Please design the board of a children's counting set. It holds 100 loose wool felt balls, each 20 mm across give or take 1 mm and weighing 0.8 g.

Take the middle of the face as datum. Ball centres lie on a 10 x 10 grid at 28 mm pitch both ways, the outermost 126 mm from the centre lines. Balls drop in from above and lift straight out by finger or tongs, so the widest part of each must stand at least 4 mm above the face. They must stay put at a 30° tilt. Children should see the four blocks of 25 without any print.

The board lives in a tray 330 mm square inside, with finger room round it, and weighs 1 kg at most. A child may kneel on it, 300 N in the middle, while only two opposite edges are supported. Rooms swing from dry to damp, and it is wiped with a damp cloth. Toy safety rules apply, from age three. We need 1,000 a year.

A hundred seats in one slab, with no tooling to pay off, points to routing. I use edge-glued beech panel, which stays flatter than a single plank, sanded and oiled on both faces.

The side is 290 mm, which leaves 20 mm for fingers all round. At 15 mm thick it weighs 0.86 kg; 18 mm would pass 1 kg. Under the dimples 10.5 mm remains, and the knee stress averages about 3.7 MPa across the grain, where beech takes about 7; this needs testing.

A 16 mm ball-nose cutter circles each dimple at 4 mm depth, then dips in the middle. The cuts meet in a 6 mm ring that centres balls of 19 to 21 mm. Their widest part stands at least 5 mm above the face, and they leave the 17.9 mm opening only beyond 50° of tilt.

Two grooves, 1 mm deep, mark the blocks of 25 without weakening the slab much. Outer edges are rounded to 1.5 mm on both faces for small hands.

CAD program (FreeCAD, mm):

```python
"""Board. The origin is the middle of the back; the face with the dimples is up, at z = 15."""

from math import sqrt

import FreeCAD as App
import Part
from FreeCAD import Vector

SIDE = 290
THICKNESS = 15  # with a plain back
CORNER_R = 3
EDGE_R = 1.5  # the same round the back
COUNT = 10  # each way
PITCH = 28
DIMPLE_R = 8  # the curve of the wall and of the cup
FLOOR_D = 4  # the circle on which the wall's curve lies level
RING_D = 6  # where the cup meets the wall
DIMPLE_DEPTH = 4  # without the cup
GROOVE_R = 1.5
GROOVE_DEPTH = 1


def rise(radius, out):
    """How far an arc has risen at this distance from its lowest point."""
    return radius - sqrt(radius ** 2 - out ** 2)


FLOOR_Z = THICKNESS - DIMPLE_DEPTH
RING_Z = FLOOR_Z + rise(DIMPLE_R, (RING_D - FLOOR_D) / 2)
CUP_Z = RING_Z - rise(DIMPLE_R, RING_D / 2)

bottom = Vector(0, 0, CUP_Z)
ring = Vector(RING_D / 2, 0, RING_Z)
rim = Vector(FLOOR_D / 2 + DIMPLE_R, 0, FLOOR_Z + DIMPLE_R)
top = Vector(0, 0, FLOOR_Z + DIMPLE_R)
cup_mid = Vector(RING_D / 4, 0, CUP_Z + rise(DIMPLE_R, RING_D / 4))
wall_mid = Vector(FLOOR_D / 2 + DIMPLE_R / 2, 0, FLOOR_Z + rise(DIMPLE_R, DIMPLE_R / 2))
profile = Part.Wire([
    Part.Arc(bottom, cup_mid, ring).toShape(),
    Part.Arc(ring, wall_mid, rim).toShape(),
    Part.LineSegment(rim, top).toShape(),
    Part.LineSegment(top, bottom).toShape(),
])
dimple = Part.Face(profile).revolve(Vector(0, 0, 0), Vector(0, 0, 1), 360)

board = Part.makeBox(SIDE, SIDE, THICKNESS, Vector(-SIDE / 2, -SIDE / 2, 0))
upright = [e for e in board.Edges if e.BoundBox.ZLength > THICKNESS / 2]
board = board.makeFillet(CORNER_R, upright)
level = [e for e in board.Edges if e.BoundBox.ZLength < THICKNESS / 2]
board = board.makeFillet(EDGE_R, level)

groove_z = THICKNESS - GROOVE_DEPTH + GROOVE_R
for direction in (Vector(0, 1, 0), Vector(1, 0, 0)):
    start = Vector(0, 0, groove_z) - direction * SIDE
    groove = Part.makeCylinder(GROOVE_R, 2 * SIDE, start, direction)
    board = board.cut(groove)

first = -PITCH * (COUNT - 1) / 2
dimples = [
    dimple.translated(Vector(first + i * PITCH, first + j * PITCH, 0))
    for i in range(COUNT)
    for j in range(COUNT)
]

result = board.cut(dimples)
Part.show(result)
```
